A pusher that slides the lowest cassette of a stack into a chute.

- Datum: chute's middle plane for x; u from the pusher's middle; w from the cassette's underside.
- Cassette: 41 mm long, 6.2 mm high, near edge at x 53.5. That edge must end within x 19.
- It works through a wall window, u ±19.6, w 0.3 to 5.7. The wall's outer face, x 59, ends the 38 mm stroke. At rest a screw head at x 99 stops it.
- That screw's 5 mm shank, with a return spring round it, runs at u 0, w -11.
- A 6 mm guide rod with an M3 end thread points inward at u 4.5, w -25.
- A link pulls on an M3 shoulder screw at x 88, w -75, seated at u 5: 34 N at most, 30 N of it along x.
- 2,400 a year; cassettes must not be marked.

Between the two stops lie 40 mm, and the stroke takes 38, so the back is 2 mm thick. That suits a bent sheet: stainless steel 304, which needs no paint that could rub off on cassettes.

The tongue is 38 mm wide, nearly the cassette's length, so it pushes without turning it. Its tip rests at x 55.3, 1.8 mm clear of the falling stack, and ends at x 17.3.

The link pulls 50 mm below the guide rod. At the rod the back is 38 mm wide, less the screw's hole: 30 N × 50 mm over 23 mm³ gives 65 MPa, well under the steel's yield of about 200 MPa. Below that it narrows to a 20 mm arm, with an ear bent inward for the link's screw. The spring's shank passes through a 5.5 mm hole: the rod guides, and the shank only keeps the slider from turning round it.

The model, in build123d:

```python
"""Slider. A tongue nearly as wide as the cassette is long, a back for the guide rod and the spring, and an arm with an ear for the link."""

import math
from build123d import *

CLEAR = {2.5: 2.9, 3: 3.4, 4: 4.5, 5: 5.5, 6: 6.6}
OUTER_X = 57
OUTER_T = 2
BOLT_W = -11
SLIDER_W = 38
SLIDER_T = 2
TONGUE_W, TONGUE_X, PIN_X, EAR_U = 5, 55.3, 88, 5  # the tongue's top and its tip at rest; the link's pin, and the face that it seats on
ROD_U = 4.5
ROD_W = -25
SHAFT_W = -75
EJECT_STROKE = 38
SLIDER_BACK = (OUTER_X + OUTER_T + EJECT_STROKE, OUTER_X + OUTER_T + EJECT_STROKE + SLIDER_T)


def tan(angle):
    return math.tan(math.radians(angle))


def sin(angle):
    return math.sin(math.radians(angle))


X, Y, Z = Vector(1, 0, 0), Vector(0, 1, 0), Vector(0, 0, 1)


def yz(x=0):
    return Plane.YZ.offset(x)


def xz(y=0):
    """Sketch in x and z; its normal points to the front."""
    return Plane.XZ.offset(-y)


def outline(*corners):
    """A closed sketch through corners (u, v) or (u, v, radius)."""
    area = sum(a[0] * b[1] - a[1] * b[0] for a, b in zip(corners, corners[1:] + corners[:1]))
    corners = corners if area > 0 else corners[::-1]
    points, ends, edges = [Vector(*c[:2]) for c in corners], [], []
    for k, (corner, point) in enumerate(zip(corners, points)):
        radius = corner[2] if len(corner) > 2 else 0
        back, on = (points[k - 1] - point).normalized(), (points[(k + 1) % len(points)] - point).normalized()
        half = back.get_angle(on) / 2
        reach = radius / tan(half) if radius else 0
        ends.append((point + back * reach, point + on * reach))
        if radius:
            edges.append(Edge.make_three_point_arc(ends[-1][0], point + (back + on).normalized() * (radius / sin(half) - radius), ends[-1][1]))
    edges += [Edge.make_line(a[1], b[0]) for a, b in zip(ends, ends[1:] + ends[:1]) if (a[1] - b[0]).length > 1e-6]
    face = Face(Wire(edges))
    return face if face.normal_at().Z > 0 else -face


def prism(plane, sketch, amount, taper=0):
    """The sketch, laid on the plane and drawn along its normal; a positive taper narrows it."""
    face = plane * sketch
    if not taper:
        return Solid.extrude(face, plane.z_dir * amount)
    solid = Solid.extrude(face, plane.z_dir * amount)
    sides = [f for f in solid.faces() if abs(f.normal_at().dot(plane.z_dir)) < 0.5]
    return solid.draft(sides, plane if amount > 0 else plane.reverse(), taper)


def rod(at, way, d, length):
    return Solid.make_cylinder(d / 2, length, Plane(at, z_dir=way))


def cut(*solids):
    add(list(solids), mode=Mode.SUBTRACT)


def holes(points, way, d, depth):
    """Plain holes, from each point along way."""
    cut(*[rod(p, way, d, depth) for p in points])


def folded(path, t, radius=None):
    """Section of a bent sheet: path is one face, and the metal lies to the left of it."""
    radius = radius or t
    points = [Vector(*p) for p in path]
    ways = [(b - a).normalized() for a, b in zip(points, points[1:])]
    near, far = [], []
    for point, before, after in zip(points, ways[:1] + ways, ways + ways[-1:]):
        shift = (Z.cross(before) + Z.cross(after)) * (t / (1 + before.dot(after)))
        turn = before.cross(after).Z
        radii = (0, 0) if abs(turn) < 1e-6 else (radius + t, radius) if turn > 0 else (radius, radius + t)
        near.append((point.X, point.Y, radii[0]))
        far.append((point.X + shift.X, point.Y + shift.Y, radii[1]))
    return outline(*near, *far[::-1])


def flange(a, b, out, up, t, height):
    """A square bend on the sheet's edge a to b (on the face away from up); its outer face lies 2 t beyond the edge."""
    a, b = Vector(a), Vector(b)
    section = folded([(-0.01, 0), (2 * t, 0), (2 * t, height)], t)
    return Solid.extrude(Plane(a, x_dir=out, z_dir=out.cross(up)) * section, b - a)


t, (back, rear), half, edge = SLIDER_T, SLIDER_BACK, SLIDER_W / 2, EAR_U - 2 * SLIDER_T
knee, low, high = ROD_W - 7, SHAFT_W - 7, SHAFT_W + 7
with BuildPart() as slider:
    add(prism(xz(half), folded([(rear, knee), (rear, TONGUE_W), (TONGUE_X, TONGUE_W)], t), SLIDER_W))
    add(prism(yz(back), outline((half, knee), (-half, knee), (-half, low, 6), (edge, low), (edge, high + 6, 6)), t))
    add(flange((rear, edge, low), (rear, edge, high), Y, -X, t, rear - PIN_X + 5))
    holes([(PIN_X, EAR_U, SHAFT_W)], -Y, 3, t)
    holes([(rear, 0, BOLT_W)], -X, 5.5, t)
    holes([(rear, ROD_U, ROD_W)], -X, CLEAR[3], t)

result = slider.part
```
